This cover closes the top of a small quadcopter's body against rain, up to 35 °C, and carries the crown, a cap over the fan's outlet; 2,000 are needed a year. With the origin on the ground under the body's middle (mm, z up, nose to −y), the frame's rim is 1.5 wide with its top at z = 43.25 and runs through (0, 66), (26, 64), (38, 61), (48, 55), (57, 38), (52.5, 18) and (47.5, 0), mirrored about both axes; a foam ring 2 high and 1.55 wide lies on it, to be squeezed by a third, and M2.5 screws rise 4 mm out of posts at x = ±30, topped at z = 42.5 at y = −56 and z = 40 at y = 56. A 30 mm square fan with corners rounded to 2.5 stands in the middle from z = 51 to 57, on a heat sink 87 wide and 50 long up to z = 45.9, whose fins, 50.6 wide over all, reach z = 51; a receiver at y = −38 reaches z = 49.1, and the crown's foot has the rim's outline scaled by 0.73 across and 0.77 lengthwise, then moved out by 1.75.

The piece is a thin double-curved shell with a seal, a fan opening and four fixings, so it is injection moulded in polycarbonate, which takes knocks. The skin is about 1.5 mm thick, but only 0.8 to 1 mm over the outer edge of the foam's groove, and slopes at roughly 33°, so water runs off.

At the rim a groove holds the foam. Its roof at z = 44.6 leaves 1.35 mm above the frame, which squeezes 2 mm by a third. A lip inside the groove reaches 0.75 mm into the frame and locates the cover.

The deck is 1.2 mm thick, with its underside at z = 51.8, 0.8 mm above the heat sink's fins and 2.7 mm above the receiver. Its opening is 31.4 mm square, at least 0.6 mm clear of the fan all round, and a kerb 2.5 mm high keeps water on the deck out of it. The crown sits in a rebate 1.2 mm deep, cut open for 6 mm at the back as a drain.

Four bosses end at the heights of their posts and have 3.5 mm holes for heat-set inserts, because the cover comes off for repairs.

The part in build123d (millimetres):

```python
"""Cover."""

import math
from build123d import *

DRAFT = 1
PLAN = [(0, 66, 0), (13, 65.5, 13), (26, 64, 26), (38, 61, 38), (48, 55, 48), (54.5, 47, 54), (57, 38, 57),
        (56, 28, 58), (52.5, 18, 58), (49, 9, 58), (47.5, 0, 58)]
HALF_WIDTH, HALF_LENGTH = 57, 66
FLOOR = (25.5, 27)
COVER_RIM = 43.7
CROWN_SEAT = 53
CROWN_EDGE = 54.2
CROWN_INSET = 15.3
COVER_EDGE = [(COVER_RIM, 1.93), (44.7, 1.9)]
COVER = [(44.7, 1.9, 0), (47.6, 1.9, 4.2), (51, 1.9, 9.4), (CROWN_EDGE, 1.9, CROWN_INSET - 1.1)]
DECK, KERB_TOP, SPRUE_PAD = 51.8, 55.5, (0, -17.2)
COVER_ROOM = [(46, -2.9, 0), (49.2, 1.9, 9.4), (DECK, 1.9, 13.9)]
GROOVE = (0.45, -1.6)
GROOVE_TOP = 44.6
LIP_BOTTOM = 42.5
FAN = 30
POSTS = [((x, y), well, top) for x in (-30, 30) for y, well, top in ((-56, 6.5, 42.5), (56, 5.5, 40))]
OUTLET_Y = (30, 46.5)
DRAIN_WIDTH = 6


def outline(z, offset=0, inset=0, filled=0):
    """The body's outline at height z, scaled in by inset and then moved out by offset."""
    quarter = [(x + (full - x) * filled, y) for x, y, full in PLAN]
    half = quarter + [(x, -y) for x, y in quarter[-2::-1]]
    ring = [Vector(x * (1 - inset / HALF_WIDTH), y * (1 - inset / HALF_LENGTH), z) for x, y in half + [(-x, y) for x, y in half[-2:0:-1]]]
    outward = [Vector(0, 0, 1).cross(ring[(k + 1) % len(ring)] - ring[k - 1]).normalized() for k in range(len(ring))]
    return Wire([Edge.make_spline([p + n * offset for p, n in zip(ring, outward)], periodic=True, parameters=list(range(len(ring) + 1)))])


def layers(rows):
    """A smooth solid through the outlines of these rows."""
    return Solid.make_loft([outline(*row) for row in rows], ruled=len(rows) == 2)


def block(x, y, z, draft=DRAFT, r=0):
    """A rib, pad or window: x and y hold at its root z[0], and it narrows toward z[1]."""
    wires = []
    for level, less in ((z[0], 0), (z[1], abs(z[1] - z[0]) * math.tan(math.radians(draft)))):
        wire = Wire.make_polygon([(x[i] + (less, -less)[i], y[j] + (less, -less)[j], level) for i, j in ((0, 0), (1, 0), (1, 1), (0, 1))])
        wires.append(wire.fillet_2d(r - less, wire.vertices()) if r else wire)
    return Solid.make_loft(wires, ruled=True)


def pin(at, d, z, draft=DRAFT):
    """A boss or a hole: d holds at its root z[0], and it narrows toward z[1]."""
    height, plane = abs(z[1] - z[0]), Plane((*at, z[0]), z_dir=(0, 0, z[1] - z[0]))
    if not draft:
        return Solid.make_cylinder(d / 2, height, plane)
    return Solid.make_cone(d / 2, d / 2 - height * math.tan(math.radians(draft)), height, plane)


def about(middle, size):
    return middle - size / 2, middle + size / 2


def insert_hole(at, d, z):
    """A drafted hole for a heat-set insert of thread d."""
    return pin(at, d + 1.04, z, 0.6)


def drain(z):
    """The gutter by which rain that the outlets let in leaves the deck."""
    return block(about(0, DRAIN_WIDTH), (OUTLET_Y[1] + 2, HALF_LENGTH), z)


with BuildPart() as cover:
    add([layers(COVER_EDGE), layers(COVER)])
    # Locating lip, gasket groove and the crown's rebate
    add(layers([(LIP_BOTTOM, 0), (COVER_RIM, 0)]))
    add(layers([(LIP_BOTTOM - 1, GROOVE[0] + 0.1), (GROOVE_TOP, GROOVE[0])]) - layers([(LIP_BOTTOM - 1, GROOVE[1] - 0.15), (GROOVE_TOP, GROOVE[1])]), mode=Mode.SUBTRACT)
    add(layers([(LIP_BOTTOM - 1, COVER_ROOM[0][1] + 0.1), COVER_ROOM[0]]), mode=Mode.SUBTRACT)
    add(layers(COVER_ROOM), mode=Mode.SUBTRACT)
    add(layers([(CROWN_SEAT, 1.85, CROWN_INSET), (CROWN_EDGE + 1, 1.9, CROWN_INSET)]), mode=Mode.SUBTRACT)
    # The fan's opening in the deck, with a kerb against rain and the sprue's pad, and the deck's drain
    add([block(about(0, FAN + 4), about(0, FAN + 4), (CROWN_SEAT, KERB_TOP), r=4), pin(SPRUE_PAD, 2.6, (CROWN_SEAT, KERB_TOP))])
    add(block(about(0, FAN + 1.4), about(0, FAN + 1.4), (DECK - 0.5, KERB_TOP + 0.5), r=3), mode=Mode.SUBTRACT)
    add(drain((CROWN_EDGE + 1, CROWN_SEAT)), mode=Mode.SUBTRACT)
    # Screw bosses
    under_skin = layers([(FLOOR[1], 1.9, 0), (COVER[0][0] - 0.9, 1.9, 0)]) + layers([(z - 0.9, *rest) for z, *rest in COVER])
    add([pin(at, 6.4, (top, CROWN_SEAT), -DRAFT) & under_skin for at, _, top in POSTS])
    add([insert_hole(at, 2.5, (top, LIP_BOTTOM + 5)) for at, _, top in POSTS], mode=Mode.SUBTRACT)

result = cover.part
```
